Two battery packs are strapped up against a printed tray under a racing drone. This part lies between them and keeps the packs from creeping sideways. Datum: centre of the tray's lower face, x across.

- Packs: each 35 mm along x and 42 mm along y, meeting at x = 0, with edges rounded to 3 mm.
- Tray: flat, 70 mm along x over the middle 34 mm of y, with two openings 22 x 26 mm, corners 4 mm, centred at x = ±14.
- Screw heads, 6.8 mm across, lie flush in the tray at (±21, ±21) and should stay reachable.
- Space between tray and packs: up to 2 mm.
- Side load: the packs' weight, 3.6 N, when the aircraft flies on its side. Lips on the tray hold them along y.
- Dry outdoor use, 5 to 35 °C. Ten a year, no tooling.

Friction is the whole job, so this is rubber: EPDM, which stands outdoor use. At ten a year it is laser-cut from 1.5 mm sheet, with no die to pay for, and glued to the tray.

The outline is 64 x 34 mm. In x it ends where the packs' rounded edges begin, since nothing presses beyond that. In y it stops at ±17 mm, 0.6 mm short of the screw heads.

Two windows match the tray's openings, where the rubber would have no backing and only add weight. What remains is about 10.6 cm². Some 8.5 cm² of it bears on the packs, as the 6 mm strip down the middle faces their rounded edges. With a friction coefficient of 0.5, the straps need to press with only about 7 N to hold the packs' weight sideways.

The model, in CadQuery:

```python
"""Grip pad. z = 0 is its face on the packs; the tray's lower face, the brief's datum, is at z = 1.5."""

import cadquery as cq

PACK_X = 35
PACK_R = 3
GRIP_T = 1.5
TRAY_CHANNEL = 34
TRAY_WINDOW = (22, 26)
TRAY_WINDOW_X = 14

windows = (
    cq.Workplane("XY")
    .rarray(2 * TRAY_WINDOW_X, 1, 2, 1)
    .rect(*TRAY_WINDOW)
    .extrude(GRIP_T)
    .edges("|Z")
    .fillet(4)
)

pad = (
    cq.Workplane("XY")
    .rect(2 * (PACK_X - PACK_R), TRAY_CHANNEL)
    .extrude(GRIP_T)
    .edges("|Z")
    .fillet(2)
    .cut(windows)
)

result = pad
```
